A 5.6 kg battery in a mobile robot has to stay down when the robot drops off a sill; allow 110 N upward on the part that holds it, of which 300 a year are needed. It is screwed with M6 to the tops of two posts, 208 mm apart, which are the datum: the battery between them is 181 long with 1.5 mm of play at each end, its top is 14 mm above the posts, and a lid lies 23 mm above them. The terminals' recesses begin 13 mm to one side of the line through the posts, and two pieces of foam tape, 25 wide and 10 thick, go on the battery 66 mm either side of the middle, to be squeezed by about a third.

There are 9 mm between battery and lid, and the squeezed foam takes 6.5 of them. That leaves room for a strap 2 mm thick with 0.5 to spare, so I bend it from 25 x 2 flat bar in 5052-H32. At 25 wide it reaches 12.5 from the posts' line and misses the terminal recesses, and it matches the tape.

The shape is a shallow bridge: two feet with 6.6 holes, two short legs, and a top whose underside is 20.5 above the posts. The legs stand 184 apart inside, so the battery keeps its 1.5 mm at each end.

Each foam piece passes 55 N, 38 mm inside the screw. That is at most 2.1 N m on a section modulus of 16.7 mm³, or 125 MPa, about two thirds of the alloy's yield. The strap also bows: even a flat strip clamped at both screws would rise 55 x 38² x (3 x 208 - 4 x 38) / (24 x 70,000 x 16.7) = 1.3 mm in the middle, and the legs let it rise more. That is over the 0.5 to spare, so in a drop the strap comes up against the lid. The lid can take it: it is 3 mm aluminium on four M4 screws, and even the whole 110 N would put only about 80 N on each of the nearer two. The holes are drilled after bending, in a jig, so that their pitch doesn't depend on the bends.

CAD program (build123d, mm):

```python
"""Battery strap."""

import math
from build123d import *

THIN, THICK, STEEL = 2, 3, 4  # sheet thicknesses; the strap is THIN
BEND_R = {THIN: 2, THICK: 4, STEEL: 4}  # inner radius
CLEAR = {2.5: 2.9, 3: 3.4, 4: 4.5, 5: 5.5, 6: 6.6}
BATTERY = (181, 77, 167)
TRAY_L = 222
PAD_T = 2
STRAP_W = 25
STRAP_SCREW = 104
BATTERY_POST = (10, 155)
BATTERY_PLAY = (1.5, 1)  # a side: cases differ from make to make
FOAM_SQUEEZED = 6.5
STRAP_LEG, STRAP_RISE = BATTERY[0] / 2 + BATTERY_PLAY[0] + THIN / 2, PAD_T + BATTERY[2] + FOAM_SQUEEZED - BATTERY_POST[1]


def folded(points, t):
    """The section of a sheet whose middle runs along points."""
    path = [Vector(p) for p in points]
    ways = [(b - a).normalized() for a, b in zip(path, path[1:])]
    lefts = [way.rotate(Axis.Z, 90) * (t / 2) for way in ways]
    with BuildSketch() as section:
        with BuildLine():
            for side in (1, -1):
                last = path[0] + lefts[0] * side
                for k in range(1, len(ways)):
                    back = (BEND_R[t] + t / 2) * math.tan(math.radians(ways[k - 1].get_angle(ways[k])) / 2)
                    start, end = path[k] - ways[k - 1] * back + lefts[k - 1] * side, path[k] + ways[k] * back + lefts[k] * side
                    Line(last, start)
                    TangentArc(start, end, tangent=ways[k - 1])
                    last = end
                Line(last, path[-1] + lefts[-1] * side)
            for k in (0, -1):
                Line(path[k] - lefts[k], path[k] + lefts[k])
        make_face()
    return section.sketch


half = [(TRAY_L / 2, THIN / 2), (STRAP_LEG, THIN / 2), (STRAP_LEG, STRAP_RISE + THIN / 2)]
with BuildPart() as strap:
    with BuildSketch(Plane.XZ):
        add(folded(half + [(-x, z) for x, z in half[::-1]], THIN))
    extrude(amount=STRAP_W / 2, both=True)
    with GridLocations(2 * STRAP_SCREW, 0, 2, 1):
        Hole(CLEAR[6] / 2)

result = strap.part
```
